Behind the tilting screen of a serving robot, an open hollow shows cable plugs. Close it, and carry the emergency stop button there, fixed and level with the arch.

Datum: centreline x 0, middle of the arch y 0 (rearward positive), h along the uprights. The hollow's floor is at h 808; its sides rise outward from x ±84 there to x ±116 at h 892, and the corners between are rounded to 34 mm. It ends at y 47. The tilting screen needs everything ahead of y −30.

A steel bridge at h 803, reached through an opening 112 × 55 centred at y 10.5, has M4 threads at (±44,4). The screen's neck, 56 wide and up to h 868, leaves forward with two 5 mm cables. The button has a 16 mm thread, reaches 28 mm down, and may be struck with 100 N. The plugs need occasional access. 4,000 a year.

The hollow becomes a white block, nearly level with the arch, its top 7 mm below the crests on either side: a PC-ABS moulding with 2.5 mm walls, open below, its lower edge cut to the arch's curve with 0.5 mm of clearance. A closer fit of 0.1 mm would be too little: the block is 232 mm wide, and if shrinkage varies by 0.1 %, its ends and the arch's sides can each be 0.12 mm out, 0.23 mm together, before the bends of the bridge are counted. The block could then land on the arch before its posts reach the bridge. With 0.5 mm, 0.27 mm is left for those bends. It runs from y −20 to 42, clear of the screen and inside the arch's depth. Front and rear lean in 2° for release.

The button sits at y 20 in the top, at h 892, where it doesn't move with the screen. A blow of 100 N would flex a bare panel, so two hollow posts run from the top down to the steel bridge, 44 mm either side of the button, and take most of it.

The same posts are the screw wells: one M4 each, reached from above, so the plugs are two screws away. The roots of the posts are rounded.

A notch in the front wall, 66 mm wide at its top and up to h 872, passes the neck with 5 mm on each side, and the cables with it.

The part in OpenSCAD (millimetres):

```openscad
/* Hood. */

$fn = 96;
eps = 0.01;

SIDES = [1, -1];  // the robot's left is +x; the screen faces -y
CLEARANCE_4 = 4.5;  // ISO 273 medium
WALL = 3;
COVER_WALL = 2.5;
DRAFT = 1;
WELL_DRAFT = 1.5;
INSIDE_R = COVER_WALL / 2;  // the mouldings' inside corners
SHUT_OFF = 3;  // the lean of edges along which the mould's halves shut
HALF_WIDTH = 235;
WELL_R = 7;
WELL_FLOOR_R = 1;
BUTTON_D = 16;
HALF_DEPTH = 47;
OUTER_X = 232;
SEAM_H = 777;
WHITE_GAP = 0.2;
WHITE_X = HALF_WIDTH + WHITE_GAP + WALL;
ARCH_TOP = [[OUTER_X, SEAM_H, 0], [OUTER_X - 0.8, 827, 35], [125, 897, 9], [88, 802, 40]];
HOOD_FRONT = -20;
HOOD_BACK = 42;
HOOD_H = 892;
HOOD_NOTCH = [66, 872];
NECK_H = 803;
HOOD_SCREWS = [for (s = SIDES) [s * 44, 4]];
STOP_Y = 20;
ARCH_GAP = 0.5;  // shrinkage can take up 0.23 of it, and the posts must reach the bridge before the edge meets the arch

function xy(c) = [c[0], c[1]];
function unit(v) = v / norm(v);

// The points that round a corner between its neighbours.
function rounded(before, here, after, radius) =
    let (
        back = unit(before - here),
        on = unit(after - here),
        half = acos(back * on) / 2,
        centre = here + unit(back + on) * radius / sin(half),
        start = here + back * radius / tan(half) - centre,
        turn = (180 - 2 * half) * (cross(on, back) > 0 ? 1 : -1),
        steps = max(2, ceil($fn * abs(turn) / 360)),
        first = atan2(start[1], start[0])
    )
    [for (i = [0:steps]) let (a = first + turn * i / steps) centre + radius * [cos(a), sin(a)]];

// A closed outline through corners [x, y, radius].
function outline(corners) =
    let (n = len(corners))
    [for (k = [0:n - 1])
        let (c = corners[k])
        each c[2] > 0
            ? rounded(xy(corners[(k + n - 1) % n]), xy(c), xy(corners[(k + 1) % n]), c[2])
            : [xy(c)]];

// An open line of corners, moved to its left; its radii stay concentric.
function shifted(corners, by) =
    let (
        n = len(corners),
        lefts = [for (i = [0:n - 2])
            let (d = unit(xy(corners[i + 1]) - xy(corners[i]))) [-d[1], d[0]]]
    )
    [for (i = [0:n - 1])
        let (
            c = corners[i],
            a = lefts[max(i - 1, 0)],
            b = lefts[min(i, n - 2)],
            spot = xy(c) + (a + b) * by / (1 + a * b)
        )
        [spot[0], spot[1], c[2] > 0 ? c[2] - by * (cross(a, b) > 0 ? 1 : -1) : 0]];

// Corners of the +x half, followed by their mirror images.
function both_sides(half) =
    concat(half, [for (i = [len(half) - 1:-1:0]) [-half[i][0], half[i][1], half[i][2]]]);

// The arch's upper edge from the left seam to the right one, moved outward by `by`.
function arch_line(half, by = 0, below = 0) =
    let (
        x0 = half[0][0], h0 = half[0][1],
        x1 = half[1][0], h1 = half[1][1],
        foot = [x0 - (x1 - x0) * below / (h1 - h0), h0 - below, 0]
    )
    shifted(both_sides([foot, half[1], half[2], half[3]]), -by);

// A hollow post's outside: the tip lies at the origin, and a fillet joins it to the roof.
module well_post(depth, radius = WELL_R) {
    ceiling = depth - COVER_WALL;
    root = radius + ceiling * tan(WELL_DRAFT);
    flare = root + 2 * INSIDE_R;
    rotate_extrude()
        polygon(outline([
            [0, 0, 0],
            [radius, 0, 0],
            [root, ceiling, INSIDE_R],
            [flare, ceiling, 0],
            [flare, depth - 0.5, 0],
            [0, depth - 0.5, 0]
        ]));
}

// A post's bore, with a screw seat at the bottom.
module well_bore(depth, hole, wall = COVER_WALL, radius = WELL_R) {
    height = depth + 5;
    translate([0, 0, wall])
        rotate_extrude()
            polygon(outline([
                [0, 0, 0],
                [radius - 2, 0, WELL_FLOOR_R],
                [radius - 2 + height * tan(WELL_DRAFT), height, 0],
                [0, height, 0]
            ]));
    translate([0, 0, -eps])
        cylinder(d = hole, h = wall + 2 * eps);
}

module hood_section(inset = 0) {
    low = ARCH_TOP[3][1];
    lean = (HOOD_H - low) * tan(2 * DRAFT);
    polygon(outline([
        [HOOD_FRONT + inset, low, 0],
        [HOOD_BACK - inset, low, 0],
        [HOOD_BACK - inset - lean, HOOD_H - inset, 8 - inset],
        [HOOD_FRONT + inset + lean, HOOD_H - inset, 8 - inset]
    ]));
}

// The white block that closes the cradle behind the head.
module hood_body() {
    rotate([90, 0, 90])
        linear_extrude(2 * ARCH_TOP[2][0], center = true)
            difference() {
                hood_section();
                hood_section(COVER_WALL);
            }
}

module hood_notch() {
    half = HOOD_NOTCH[0] / 2;
    top = HOOD_NOTCH[1];
    low = ARCH_TOP[3][1] - 5;
    polygon(outline(both_sides([
        [half + (top - low) * tan(SHUT_OFF), low, 0],
        [half, top, 5]
    ])));
}

module hood() {
    difference() {
        union() {
            difference() {
                hood_body();
                rotate([90, 0, 0])
                    linear_extrude(2 * HALF_DEPTH, center = true)
                        polygon(outline(arch_line(ARCH_TOP, WHITE_X - OUTER_X + ARCH_GAP, 10)));
                rotate([90, 0, 0])
                    linear_extrude(-HOOD_FRONT)
                        hood_notch();
            }
            for (p = HOOD_SCREWS)
                translate([p[0], p[1], NECK_H])
                    well_post(HOOD_H - NECK_H);
        }
        for (p = HOOD_SCREWS)
            translate([p[0], p[1], NECK_H])
                well_bore(HOOD_H - NECK_H, CLEARANCE_4);
        // the stop button stands on the fixed hood, behind the head
        translate([0, STOP_Y, HOOD_H - COVER_WALL - eps])
            cylinder(d = BUTTON_D + 0.2, h = COVER_WALL + 2 * eps);
    }
}

hood();
```
